Inside the rubber roller of a robot vacuum is a stiff core. All lengths run along its axis from the idle end.

- Soft TPE vanes cover it from 0 to 138.3, 36 mm across their tips. They must not turn or creep on it.
- Drive end: a shaft with a square end, 5.8 wide and 7.4 across its corners, reaches in to 138.9. It comes through a hole 13 across in a wall from 140.7 to 142.5. The roller must slip on and off this shaft by hand.
- Idle end: a 3 mm pin on the axis, held in an ABS plug that closes the core for good.
- Torque 0.04 N m, 0.1 when hair jams it; 1,300 rpm; about 5 N from the floor.
- Yearly need: 60,000.

ABS suits both joints: TPE grades bond to it in the mould, and the ABS plug welds to it. The loads hardly matter. 5 N in the middle of 140 mm gives 175 N mm, about 0.5 MPa in the tube.

What shapes the core is its length. A solid bar would sink and warp, so it is a tube with a 1.8 mm wall, and the steel core that forms the bore has to pull out over almost the full length. Inside and outside therefore taper together by 0.5°, from 19.8 to 17.3 mm outside, and the wall stays even.

The drive end is closed. A flange of 23 mm stands there from 138.3 to 139.5; the vanes are moulded up to it and can't creep past. Beyond it a nose 11 mm across enters the wall's hole and ends at 141.8. It holds a square socket, 5.88 wide and 4.2 deep. That is loose enough to slip on by hand, and the shaft still reaches 2.9 mm into it.

CAD program (OpenSCAD, mm):

```openscad
// Roller core, along z. The idle end is at z = -75, so a length from that end is z + 75.

$fn = 96;

SHAFT_D = 8;
SQUARE = 5.8;
ROLLER_X = [-75, 64.5];
eps = 0.01;

module square_end(size, across_corners) {
    intersection() {
        square(size, center = true);
        circle(d = across_corners);
    }
}

CORE_R = [9.9, 8.65];
SLEEVE_R = 11.5;
NOSE_X = 66.8;
CORE_SKIN = [
    [CORE_R[0], ROLLER_X[0]],
    [CORE_R[1], ROLLER_X[1] - 1.7],
    [SLEEVE_R - 0.3, ROLLER_X[1] - 1.2]
];

x0 = ROLLER_X[0];
x1 = ROLLER_X[1];
big = CORE_R[0];
small = CORE_R[1];

difference() {
    rotate_extrude()
        polygon(concat(CORE_SKIN, [
            [SLEEVE_R, x1 - 1.2],
            [SLEEVE_R, x1],
            [5.6, x1],
            [5.5, NOSE_X],
            [0, NOSE_X],
            [0, x1 - 3.4],
            [5, x1 - 3.4],
            [5.1, x1 - 1.8],
            [small - 1.8, x1 - 1.8],
            [big - 1.8, x0]
        ]));

    translate([0, 0, x1 - 1.9])
        linear_extrude(NOSE_X - x1 + 1.9 + eps)
            square_end(SQUARE + 0.08, SHAFT_D);
}
```
